Two 19 inch instrument units, one above the other, hang by their front panels in a cabinet opening 484 mm wide. A bar on each side holds them. Datum: the post's side face, its front face, and the line between the two panels; sizes in mm.
- Panels are 3 thick and 104 high, and finish flush with the posts' fronts.
- Each panel has one M5 x 10 screw per side, 9.5 from the post and 52.5 above or below the line.
- The cases behind the panels are 450 wide, so they start 17 from the post.
- A rail lies 105 above the line, a button strip 106 below.
- Each unit weighs about 5 kg, centred some 120 behind its panel, with no other support.
- The same bar should fit left and right.
- 80 a year, indoors.

Each unit hangs from its panel alone and tries to tip down at the back. The panel's upper edge bears on the bars, and the screws below it hold the panel back: 50 N × 120 / 51.5 = 117 N, or 58 N for each bar.

A 6 mm flat bar in S235 takes that without trouble and can be tapped directly. It gives M5 seven turns of thread, and the 10 mm screw, less 3 mm of panel, passes right through. No cage nuts are needed.

The bar is 16 mm wide. Welded to the post by its edge, it reaches 16 mm into the opening and leaves 1 mm beside the case. At 208 mm long it backs both panels almost to their outer edges and stays clear of rail and button strip.

The two threads lie 105 mm apart, evenly about the middle, and 9.5 mm from the welded edge. Turned upside down, the same bar serves the other side. Sawing, drilling and tapping are all it needs.

The model, in OpenSCAD:

```openscad
// Rack bar. x = 0 is the screws' line, 9.5 from the post, which lies toward +x.
// y = 0 is the line between the panels; z = 0 is the face they bear on, 3 behind the post's front.

$fn = 96;

SIDES = [-1, 1];
RIGHT_BAY = 484;
RACK_PITCH = 105;
RACK_HOLES = 465;

eps = 0.01;

module block(xs, ys, zs) {
    translate([xs[0], ys[0], zs[0]])
        cube([xs[1] - xs[0], ys[1] - ys[0], zs[1] - zs[0]]);
}

module holes(d, z0, z1, points = [[0, 0]]) {
    for (p = points)
        translate([p[0], p[1], z0 - eps])
            cylinder(d = d, h = z1 - z0 + 2 * eps);
}

edge = (RIGHT_BAY - RACK_HOLES) / 2;

difference() {
    block([edge - 16, edge], [1 - RACK_PITCH, RACK_PITCH - 1], [-6, 0]);
    holes(5, -6, 0, [for (k = SIDES) [0, k * RACK_PITCH / 2]]);
}
```
